The crosshead of our toggle clamp moves the rear toggle links through four short links. Please design that short link; at four a machine we need 240 a year.

It joins two parallel pins of 45 mm, 144 mm apart. On each pin runs a bronze bush, 55 mm outside and 50 mm long, which is pressed into the link. The bush has a grease groove round its outside at mid length, to be fed by a G1/8 nipple with a 12 mm hexagon.

Measured from the machine's middle plane, the crosshead's side lies at 69.5 mm and the rear toggle link begins at 120.5 mm. The link swings through some 101 degrees between them. A 62 mm cap on the end of the crosshead's pin keeps it on; the cap's inner face lies at 120.3 mm.

The clamp cylinder pushes with 215 kN, 54 kN a link. I estimate the peak where the links lean 24 degrees from upright: 54 kN / sin 24° is about 130 kN along each, still to be tested. This comes 200,000 times a year.

A link this short, loaded along its length 200,000 times a year, wants a tough steel and a plain shape. I flame cut it from 42CrMo4 plate, mill it to 50 mm and bore both eyes to 55 mm for the bushes. In the 50.8 mm between crosshead and pin cap that leaves 0.8 mm of play in all; the toggle link begins 0.2 mm further out.

Both eyes are 84 mm across, so 14.5 mm of steel stand round each bush. Even if the whole 130 kN pulled instead of pushed, the weakest section, at the grease hole, would see 130,000 N / 1,380 mm² = 94 MPa.

Equal eyes give the link straight, parallel sides. The grease holes enter from one of these, 8 mm from each eye's centre toward the middle. There the nipple's hexagon sits wholly on the flat, where on the centre line half of it would hang over the curve. The hole still meets the bush's groove.

CAD program (build123d, mm):

```python
"""Drive link. Origin: on one pin's axis, at the middle of the link's width, which lies 95 mm from the machine's middle plane; x runs to the other pin."""

from functools import cache
from math import acos, atan2, cos, degrees, hypot, radians, sin, tan
from build123d import *

def size(span):
    return span[1] - span[0]


def grid(us, vs):
    return [(u, v) for u in us for v in vs]


def polar(r, angle, about=(0, 0)):
    return (about[0] + r * cos(radians(angle)), about[1] + r * sin(radians(angle)))


PIPE = {"G1/8": (9.73, 0.907, 8, 14), "G1/4": (13.16, 1.337, 12, 19), "G1/2": (20.96, 1.814, 14, 27), "G3/4": (26.44, 1.814, 16, 32),
        "G1": (33.25, 2.309, 18, 41), "G1 1/2": (47.8, 2.309, 22, 55), "G2": (59.61, 2.309, 24, 70)}  # ISO 228: diameter, pitch, stud, flats
LINK_3 = 144
DRIVE_BUSH = 55
DRIVE_Y = (70, 120)
DRIVE_EYE = 42
DRIVE_NIPPLES = grid((8, LINK_3 - 8), [0])
CRMO = "alloy steel 42CrMo4"
ADD = Mode.ADD
CUT = Mode.SUBTRACT
WAYS = {"+X": (1, 0, 0), "-X": (-1, 0, 0), "+Y": (0, 1, 0), "-Y": (0, -1, 0), "+Z": (0, 0, 1), "-Z": (0, 0, -1)}
CENTRE = [(0, 0)]


def square_to(axis, level):
    return {"X": Plane.YZ.offset(level), "Y": Plane.XZ.offset(-level), "Z": Plane.XY.offset(level)}[axis]


def outline(points):
    """A face through corners (u, v) or (u, v, radius)."""
    corners = []
    for before, here, after in zip([points[-1], *points], points, [*points[1:], points[0]]):
        p = Vector(*here[:2])
        if len(here) < 3 or not here[2]:
            corners.append([p])
            continue
        a, b = (Vector(*before[:2]) - p).normalized(), (Vector(*after[:2]) - p).normalized()
        half = acos(a.dot(b)) / 2
        reach = here[2] / tan(half)
        corners.append([p + a * reach, p + (a + b).normalized() * (here[2] / sin(half) - here[2]), p + b * reach])
    edges = []
    for here, after in zip(corners, [*corners[1:], corners[0]]):
        if len(here) == 3:
            edges.append(Edge.make_three_point_arc(*here))
        if (after[0] - here[-1]).length > 1e-6:
            edges.append(Edge.make_line(here[-1], after[0]))
    return Face(Wire(edges))


def eyes(*rounds):
    """A link's face: the band round circles (u, v, radius), given anticlockwise."""
    normals = [degrees(atan2(b[1] - a[1], b[0] - a[0]) - acos((a[2] - b[2]) / hypot(b[0] - a[0], b[1] - a[1]))) for a, b in zip(rounds, [*rounds[1:], rounds[0]])]
    edges = []
    for k, (a, b) in enumerate(zip(rounds, [*rounds[1:], rounds[0]])):
        start, sweep = normals[k - 1], (normals[k] - normals[k - 1]) % 360
        edges.append(Edge.make_three_point_arc(*(polar(a[2], start + sweep * f, a) for f in (0, 0.5, 1))))
        edges.append(Edge.make_line(polar(a[2], normals[k], a), polar(b[2], normals[k], b)))
    return Face(Wire(edges))


def prism(axis, shape, a, b, mode=ADD):
    """Sketches a face or its corners square to the axis, and extrudes it from a to b."""
    with BuildSketch(square_to(axis, min(a, b))) as sketch:
        add(shape if isinstance(shape, Face) else outline(shape))
    extrude(sketch.sketch, amount=abs(b - a), dir=WAYS["+" + axis], mode=mode)


def boss(axis, d, a, b, places=CENTRE, mode=ADD):
    with BuildSketch(square_to(axis, min(a, b))) as sketch:
        with Locations(*places):
            Circle(d / 2)
    extrude(sketch.sketch, amount=abs(b - a), dir=WAYS["+" + axis], mode=mode)


def holes(axis, d, a, b, places=CENTRE):
    boss(axis, d, a, b, places, CUT)


PIECES = {}


def listed(name, shape, **entry):
    PIECES[name] = entry
    shape.label = name
    return shape


def piece(**entry):
    """Lists what make_drive_link() builds as the piece "Drive link"."""
    def wrap(function):
        word = function.__name__.removeprefix("make_")
        folder = {} if "bought" in entry else {"folder": word}
        return cache(lambda: listed(word.replace("_", " ").capitalize(), function(), **folder, **entry))
    return wrap


def made(material, finish, **more):
    return piece(material=material, finish=finish, **more)


def bushed_link(length, eye, width, bore):
    with BuildPart() as p:
        prism("Y", eyes((0, 0, eye), (length, 0, eye)), -width / 2, width / 2)
        holes("Y", bore, -width, width, [(0, 0), (length, 0)])
    return p.part


@made(CRMO, "#8d98a2 paint")
def make_drive_link():
    with BuildPart() as p:
        add(bushed_link(LINK_3, DRIVE_EYE, size(DRIVE_Y), DRIVE_BUSH))
        holes("Z", PIPE["G1/8"][0], -DRIVE_EYE, 0, DRIVE_NIPPLES)
    return p.part


result = make_drive_link()
```
